- Closes the front end of a robot's battery tray and carries the channel that holds the front axle.
- Datum: tray centre line, underside of its floor.
- Tray: U of 4.76 mm aluminium 5052, 383.5 mm wide outside, top at 244.8 mm, outer bend radius 11 mm. The part is welded across its end.
- Channel, welded to the front face: 283 mm wide outside, floor underside at 150 mm, walls up to 270 mm.
- A 4.76 mm brace lies against the outside of each channel wall, from 2 to 262 mm up.
- A 4.76 mm gusset, 240 to 244.8 mm up, runs from each brace out to the tray's outer face. Braces and gussets are welded to the part's front face.
- Two 14 kg batteries bear on 20 mm pads at ±87.5 mm, 210 mm up.
- Kerb strike: 6.4 kN rearwards, 10 mm above the datum; the batteries add 1.1 kN.
- Dry bay, outdoor temperatures. 30 a year.

The plate has to join a wide tray to a narrower, higher channel and pass 6.4 kN between them. I cut it from 4.76 mm 5052, the tray's own alloy and thickness, so the welds join equal sections and nothing needs bending.

The outline is flush with the tray outside, with 12 mm lower corners to follow its bends. Above the tray it slopes in to 299 mm at the channel's top. That leaves 8 mm beside each channel wall, enough for the 4.76 mm brace and its weld.

Two windows, 108 x 90 mm with 20 mm corners, save 0.24 kg. They stay at least 25 mm clear of both floors, where the push enters, and leave a 36 mm post between them. Above them the plate is whole, so the battery pads have solid metal behind them.

CAD program (FreeCAD, mm):

```python
"""Front bulkhead, laid flat: y is up, and the origin lies 200 mm below the underside of the tray's floor. The front face is on z = 0; the tray is toward +z."""

import math

import FreeCAD as App
import Part
from FreeCAD import Vector

WALL = 3.5
SKIRT_Y = 145
PLATE = 4.76
BATTERY = (345, 175, 240)
TRAY_Y = 187
TRAY_Z = 200
TRAY_TOP = TRAY_Z + PLATE + BATTERY[2]
HORN_Y = SKIRT_Y - WALL
FRONT_HORN_Z = 350
FRONT_HORN_TOP = 470
SIDES = (-1, 1)  # left, right


def rounded_outline(points, radius):
    """A polygon with rounded corners; radius is one number, or one for each corner."""
    radii = radius if isinstance(radius, (list, tuple)) else [radius] * len(points)
    corners = [Vector(x, y, 0) for x, y in points]
    arcs = []
    for i, (corner, r) in enumerate(zip(corners, radii)):
        back = (corners[i - 1] - corner).normalize()
        ahead = (corners[(i + 1) % len(corners)] - corner).normalize()
        half = back.getAngle(ahead) / 2
        setback = r / math.tan(half)
        middle = (back + ahead).normalize() * (r / math.sin(half) - r)
        arcs.append(Part.Arc(corner + back * setback, corner + middle, corner + ahead * setback).toShape())
    edges = []
    for i, arc in enumerate(arcs):
        following = arcs[(i + 1) % len(arcs)]
        edges += [arc, Part.makeLine(arc.Vertexes[-1].Point, following.Vertexes[0].Point)]
    return Part.Face(Part.Wire(edges))


def window(center, width, height, corner, depth):
    """The cutter of a rounded opening through a wall, centred on that point."""
    outline = rounded_outline([(i * width / 2, j * height / 2) for i, j in ((-1, -1), (1, -1), (1, 1), (-1, 1))], corner)
    return outline.translated(center - Vector(0, 0, depth)).extrude(Vector(0, 0, 2 * depth))


top = FRONT_HORN_TOP
sill = FRONT_HORN_Z

wide = TRAY_Y + PLATE
outline = rounded_outline([(-wide, TRAY_Z), (wide, TRAY_Z), (wide, TRAY_TOP), (HORN_Y + 8, top), (-HORN_Y - 8, top), (-wide, TRAY_TOP)], [12, 12, 5, 5, 5, 5])
bulkhead = outline.extrude(Vector(0, 0, PLATE))
bulkhead = bulkhead.cut([window(Vector(s * 72, (TRAY_Z + sill) / 2, 0), 108, sill - TRAY_Z - 60, 20, 8) for s in SIDES])

result = bulkhead
Part.show(result)
```
